This shaft takes a belt pulley's torque into the strain wave reducer that tilts a robot's wrist. Positions run outward along the axis from the inner face of the reducer's wave generator.

- Wave generator: 0 to 11 mm, bore 8 mm with a flat 3.52 mm off the axis, from 0 to 6 mm. It must not shift endwise.
- Two ball bearings, 10 × 19 × 5 mm, begin at 14 and 29 mm.
- A lip seal for 10 mm runs at 24 to 28 mm and keeps grease from the belt.
- Pulley: bore 10 mm, from 34 to 54 mm, resting against the outer bearing, with a 3 × 3 × 14 mm key that starts at 36 mm.
- Speed up to 3200 rpm; torque 1.2 N m at the peak.
- The lip must not wear a groove.

The need is 500 a year.

The bores and bearings settle the diameters: 8 mm in the wave generator and 10 mm from the first bearing to the end. Between them a 12.8 mm collar parts the two and gives each a shoulder.

Torque hardly loads it. In the 8 mm end, with its M3 thread, 1200 / 98 mm³ gives 12 MPa, and the flat adds a little.

The flat drives the generator. An M3 thread in the end, 8 mm deep, takes a screw with a washer, and the shaft stops 0.3 mm short of the generator's face, so the screw clamps the generator against the collar and not the washer against the shaft.

Wear decides the steel. C45 can be induction-hardened just where the lip runs, to 52 HRC, while the rest stays soft enough to mill and tap. The journal is then ground for the bearings and the lip. A keyseat 1.8 mm deep takes the pulley's key.

The model, in CadQuery:

```python
"""Input shaft. z runs outward from the middle of the wrist; the wave generator's inner face, the brief's zero, is at z = 52."""

import math
import cadquery as cq

SHAFT_D = 10
SMALL_BEARING = (10, 19, 5)
TRUNNION_END = 86
BEARINGS_Y, BELT_Y = (66, TRUNNION_END - SMALL_BEARING[2]), 88
INPUT_END = BELT_Y + 18
KEY = 3
PULLEY_KEY_L = 14
KEY_DEPTH = 1.8
WAVE_Y = (52, 63)
WAVE_BORE = 8
SHAFT_FLAT = 0.5
SHAFT_5_END = WAVE_Y[0] + 0.3  # short of the wave generator's face, so that the end screw clamps it
COLLAR_D = 12.8
EDGE = 0.3

# End screw: M3, thread 8 deep, drilled three pitches deeper
THREAD_D, PITCH, THREAD_DEPTH = 3, 0.5, 8
CORE_D = THREAD_D - PITCH
DRILLED = THREAD_DEPTH + 3 * PITCH
TIP = 118
CONE = CORE_D / 2 / math.tan(math.radians(TIP / 2))

# Turned outside, with its standing corners chamfered
wave_seat = (
    cq.Workplane("XY", origin=(0, 0, SHAFT_5_END))
    .circle((WAVE_BORE - 0.02) / 2)
    .extrude(WAVE_Y[1] - SHAFT_5_END)
    .faces("<Z")
    .edges()
    .chamfer(EDGE)
)
collar = (
    cq.Workplane("XY", origin=(0, 0, WAVE_Y[1]))
    .circle(COLLAR_D / 2)
    .extrude(BEARINGS_Y[0] - WAVE_Y[1])
    .faces("<Z or >Z")
    .edges()
    .chamfer(EDGE)
)
journal = (
    cq.Workplane("XY", origin=(0, 0, BEARINGS_Y[0]))
    .circle(SHAFT_D / 2)
    .extrude(INPUT_END - BEARINGS_Y[0])
    .faces(">Z")
    .edges()
    .chamfer(EDGE)
)
shaft = collar.union(wave_seat).union(journal)

# Keyseat of the pulley
pulley_keyseat = (
    cq.Workplane("YZ", origin=(SHAFT_D / 2 - KEY_DEPTH, 0, 0))
    .center(0, BELT_Y + PULLEY_KEY_L / 2)
    .slot2D(PULLEY_KEY_L, KEY, 90)
    .extrude(KEY_DEPTH + 0.1)
)

# Flat for the wave generator
wave_flat = (
    cq.Workplane("XY", origin=(WAVE_BORE / 2 - SHAFT_FLAT, 0, WAVE_Y[0] - 4))
    .box(2, 24, WAVE_Y[1] - 1 - (WAVE_Y[0] - 4), centered=(False, True, False))
)

# End screw
end_thread = (
    cq.Workplane("XZ", origin=(0, 0, SHAFT_5_END))
    .polyline([
        (0, 0),
        (THREAD_D / 2, 0),
        (THREAD_D / 2, THREAD_DEPTH),
        (CORE_D / 2, THREAD_DEPTH),
        (CORE_D / 2, DRILLED),
        (0, DRILLED + CONE),
    ])
    .close()
    .revolve(360, (0, 0, 0), (0, 1, 0))
)

result = shaft.cut(pulley_keyseat).cut(wave_flat).cut(end_thread)
```
